- Job: join two lengths of a catapult's box rail, end to end, with one plate inside each side wall.
- Rail: aluminium 6061-T6, 90 wide, 140 high, 2.5 mm wall, so 85 x 135 mm inside.
- Datum: the joint line, at the rail's mid height. Each side wall has 6.1 mm holes for M6 screws at 28 mm to both sides of the joint, 35 mm above and below mid height.
- Crews join the lengths in the field, from outside, with one hex key.
- Cords run through the rail: keep the middle 60 mm of its width free.
- Load: 33 kg rolls over the joint on a span of 4.8 m, 1.9 m from one end: 324 N x 1.9 x 2.9 / 4.8 = 370 N m, shared by two plates.
- Outdoors, on wet grass.
- 160 a year.

The plate has to carry 185 N m across the joint and hold its own threads, since the crew works from outside with one hex key. I cut it from 6 mm aluminium 6061-T6, then drill and tap four M6 holes through it. An M6 x 10 screw passes the 2.5 mm wall and uses the full 6 mm of thread.

It is 133 mm high, which leaves 1 mm above and below in the 135 mm rail, so it slides in. At the joint line no hole weakens it: 185 N m / (6 x 133² / 6) = 10 MPa. The screws decide more than the plate does. With 70 mm between them, each takes 185 / 0.07 = 2.6 kN, or 73 MPa on the plate's hole. The rail's thinner wall gets more: 2640 N / (6 x 2.5) = 176 MPa, which it bears, since 6061-T6 yields at 240 MPa or more.

A length of 90 mm puts 17 mm of metal beyond each screw's centre. The corners have a 10 mm radius. Two plates leave 73 mm between them. The screws' ends stand out 1.5 mm on each side, so the cords have 70 mm. Anodising protects the plates outdoors.

CAD program (CadQuery, mm):

```python
"""Splice plate."""

import cadquery as cq

SPLICE, SPLICE_SCREWS = (90, 133, 6), (28, 35)  # plate; its screws along and across, from the middle

result = (
    cq.Workplane("XZ")
    .box(*SPLICE)
    .edges("|Y")
    .fillet(10)
    .faces("<Y")
    .workplane()
    .rarray(2 * SPLICE_SCREWS[0], 2 * SPLICE_SCREWS[1], 2, 2)
    .hole(6)
)
```
